Where a drone's front boom plugs into its main boom, power has to cross too. This part carries the plug in the end of the front boom's spigot, and gives the joint's clamp screw something to pull on.

The spigot is a tube with 37.8 mm outside, 36 mm bore. It slides 60 mm into the main boom, whose bore is 38 mm. The plug's body is 28 × 13 × 16 mm, centred on the axis, with wires leaving behind it. Its mating face must stand 1.5 mm beyond the spigot's end.

An M4 thumb screw comes from below through 4.2 mm holes in both tubes, 28 mm back from the spigot's end. Tightened by hand it pulls with some 400 N, and draws the spigot against the main tube. Your part must hold its thread, a 5 mm insert 6 mm long, and leave the wires their room. Outdoor use, often unplugged. 60 a year.

A plug seat and a thread 28 mm further in, inside a 36 mm bore, make an awkward shape to machine. At 60 a year I sinter it in PA12 as one piece.

A disc 10 mm thick holds the plug in a 28.2 × 13.2 mm opening, with 0.1 mm for glue all round. A flange of 37.2 mm, 1.5 mm thick, stops against the spigot's end and so sets the plug's depth. It still clears the main boom's bore by 0.4 mm all round.

From the disc a tongue runs back along the lower wall, 11 mm wide and 7 mm thick, and leaves the rest of the bore to the wires. It takes the insert 29.5 mm behind the mating face. The screw pulls the insert toward the spigot's wall. The hole there is 4.2 mm and the insert 5 mm, so it can't come through even if the nylon lets go.

CAD program (FreeCAD, mm):

```python
"""Front bulkhead. Carries a plug in a spigot's end: it stops on its flange, and its tongue holds the clamp screw's insert.
The plug's mating face is z = 0, 1.5 mm beyond the spigot's end; the spigot lies toward -Z, and +Y points down."""

import FreeCAD as App
import Part
from FreeCAD import Vector

BOOM_D = 40
GLUE = 0.1
TUBE_WALL = 1
POWER_PLUG = (28, 13, 16)
FRONT_BORE = 36
BOOM_BORE = BOOM_D - 2 * TUBE_WALL
BOOM_SPIGOT = 60
CLAMP_BACK = 32
CLAMP_SEAT = 0.3
BULKHEAD_T = 10
BULKHEAD_FLANGE = 1.5


def block(x0, x1, y0, y1, z0, z1):
    return Part.makeBox(abs(x1 - x0), abs(y1 - y0), abs(z1 - z0), Vector(min(x0, x1), min(y0, y1), min(z0, z1)))


def rod(a, b, d):
    way = Vector(*b) - Vector(*a)
    return Part.makeCylinder(d / 2, way.Length, Vector(*a), way)


def along_y(y0, y1, d, x=0, z=0):
    return rod((x, y0, z), (x, y1, z), d)


def upright(z0, z1, at, d):
    return rod((*at, z0), (*at, z1), d)


def plug_block(plug, z0, z1, grow=GLUE):
    return block(-plug[0] / 2 - grow, plug[0] / 2 + grow, -plug[1] / 2 - grow, plug[1] / 2 + grow, z0, z1)


bore = FRONT_BORE
plug = POWER_PLUG
down = 1

clamp, seat = CLAMP_BACK - BOOM_SPIGOT - BULKHEAD_FLANGE, bore / 2 - CLAMP_SEAT
bulkhead = upright(clamp - 6, 0, (0, 0), bore - 2 * GLUE)
tongue = block(-5.5, 5.5, down * (seat - 7), down * seat, -60, 0)
bulkhead = bulkhead.cut(block(-20, 20, -20, 20, -60, -BULKHEAD_T).cut(tongue))
bulkhead = bulkhead.fuse(upright(-BULKHEAD_FLANGE, 0, (0, 0), BOOM_BORE - 0.8)).removeSplitter()
bulkhead = bulkhead.cut(plug_block(plug, -BULKHEAD_T, 0))
bulkhead = bulkhead.cut(along_y(0, down * 20, 5, 0, clamp))
for x in (4.5, -4.5):
    bulkhead = bulkhead.cut(upright(-BULKHEAD_T, 0, (x, -down * 11.5), 6))

result = bulkhead.removeSplitter()
Part.show(result)
```
